- Job: the outer link of a finger-measuring chain, joining pivot A over the finger to pivot B behind the fingertip, 46 mm apart.
- Both pivots: a fork with a 3.6 mm slot, bush faces 3.4 apart and a flat floor 4.0 mm from the axis, which must end the travel. The ground pin, 3 mm at A and 2 mm at B, turns with this link.
- Travel at A: the line A–B swings from 73° toward the palm to 49° toward the nail, measured from the fork's axis.
- Travel at B: the fork swings 86° either way from the line A–B.
- The bent finger joint rises under the link. Keep 3 mm free on the nail's side of the line A–B, from 15 to 22 mm from A.
- A cable clamp 5 mm long sits on the nail-side edge, with a 1.6 mm screw 11.5 mm from B.
- Load: 30 N sideways on the fingertip's pad, which lies 78 mm from A and 36 mm from B, on the palm's side.
- Serves right and left hands; 800 a year.

A flat plate does the whole job, so it is laser-cut from 3.04 mm sheet and then reamed. It has no handed feature, and one outline serves all eight places in a pair.

The finger's joint rises past the straight line between the pins. The link therefore goes over it in two legs with a bend of 42° between them, rounded at 8 mm on the centre line and 5 mm wide.

The slot limits the thickness, and the neck at pivot A is 4.4 mm wide. The sideways knock bends it with a lever of about 50 mm, 30 × 50 / 6.8 = 220 MPa, and twists it with about 55 mm, which adds some 180 MPa in shear. Together that is about 380 MPa. 6061-T6 would yield, so the sheet is 7075-T6.

Each end has two shoulders that meet the fork's flat floor, so the stops cost no extra parts. The middle of the round nose between them (TONGUE_R) lies 3.2 mm from the axis at both ends, so that the shoulders land first. At 3.7 mm the nose would stand 0.025 mm proud of their flats at B and meet the floor first, at 82° instead of 86°. At A it would stand 0.009 mm proud and end the travel 1° early each way. The holes are 0.02 mm under the pins, for a press fit. A 1.8 mm hole takes the clamp's screw.

The model, in CadQuery:

```python
"""Second link.

The origin is the corner where the centre lines of the two legs meet, with y toward the nail: pivot A lies at BOW_END, pivot B at x = SECOND.
MIDDLE and TIP are the travel at A and at B, as the angle of the link's neck in the fork, not of the line A–B.
"""

import math
import cadquery as cq


def polar(r, angle):
    return cq.Vector(r * math.cos(math.radians(angle)), r * math.sin(math.radians(angle)), 0)


PIN_D = 2
PIN_PRESS = 0.02
FLOOR = 4
NECK, NECK_X, TONGUE_R, SHOULDER = 2.2, 5.4, 3.2, (0.8, 3)  # with TONGUE_R over 3.25 the nose would meet the fork's floor before the shoulders at B
ROOT_PIN_D = 3
SMALL_CLEAR = 1.8
SHEET = 3.04
MIDDLE = (-45, 77)
TIP = (-100, 72)
SIDE_X = 10
SECOND, BOW_L, BOW, BOW_R = 32, 17, 42, 8  # the second link is bent over the finger's middle joint: its two legs, the turn from one to the other and its radius
BOW_END = cq.Location(polar(-BOW_L, BOW), cq.Vector(0, 0, 1), BOW)
SECOND_H = 5
CLAMP_X = 20.5


def spot(frame, x, y=0):
    return (frame * cq.Location((x, y, 0))).toTuple()[0][:2]


def shoulders(travel, wide, nose):
    """Round a tongue whose neck points along +x: the two stop flats that meet the fork's floor, and the nose between them."""
    upper, lower = 180 - travel[1], 180 - travel[0]
    return [*(polar(FLOOR, upper) + polar(t, upper - 90) for t in wide[::-1]), polar(nose, (upper + lower) / 2), *(polar(FLOOR, lower) + polar(t, lower + 90) for t in wide)]


def tongue(end, travel, reach, stops=(SHOULDER, TONGUE_R)):
    a, b, nose, c, d = shoulders(travel, *stops)
    return (
        cq.Workplane(cq.Plane(end))
        .polyline([c, d, (NECK_X, -NECK), (reach, -NECK), (reach, NECK), (NECK_X, NECK), a, b])
        .threePointArc(nose, c)
        .close()
        .extrude(SHEET / 2, both=True)
    )


def stripe(width):
    """The two legs and the bend between them, with round ends."""
    h = width / 2
    bend = BOW_R * math.tan(math.radians(BOW / 2))
    start, stop = NECK_X + 2, SECOND - NECK_X - 4
    return (
        cq.Workplane("XY")
        .moveTo(*spot(BOW_END, start, h))
        .lineTo(*spot(BOW_END, BOW_L - bend, h))
        .tangentArcPoint((bend, h), relative=False)
        .lineTo(stop, h)
        .tangentArcPoint((stop, -h), relative=False)
        .lineTo(bend, -h)
        .tangentArcPoint(spot(BOW_END, BOW_L - bend, -h), relative=False)
        .lineTo(*spot(BOW_END, start, -h))
        .tangentArcPoint(spot(BOW_END, start, h), relative=False)
        .close()
        .extrude(SHEET / 2, both=True)
    )


result = (
    stripe(SECOND_H)
    .union(tongue(BOW_END, MIDDLE, SIDE_X))
    .union(tongue(cq.Location(cq.Vector(SECOND, 0, 0), cq.Vector(0, 0, 1), 180), TIP, SIDE_X))
    .copyWorkplane(cq.Workplane("XY", origin=(0, 0, SHEET / 2)))
    .pushPoints([spot(BOW_END, 0)])
    .hole(ROOT_PIN_D - PIN_PRESS)
    .pushPoints([(SECOND, 0)])
    .hole(PIN_D - PIN_PRESS)
    .pushPoints([(CLAMP_X, 0)])
    .hole(SMALL_CLEAR)
)
```
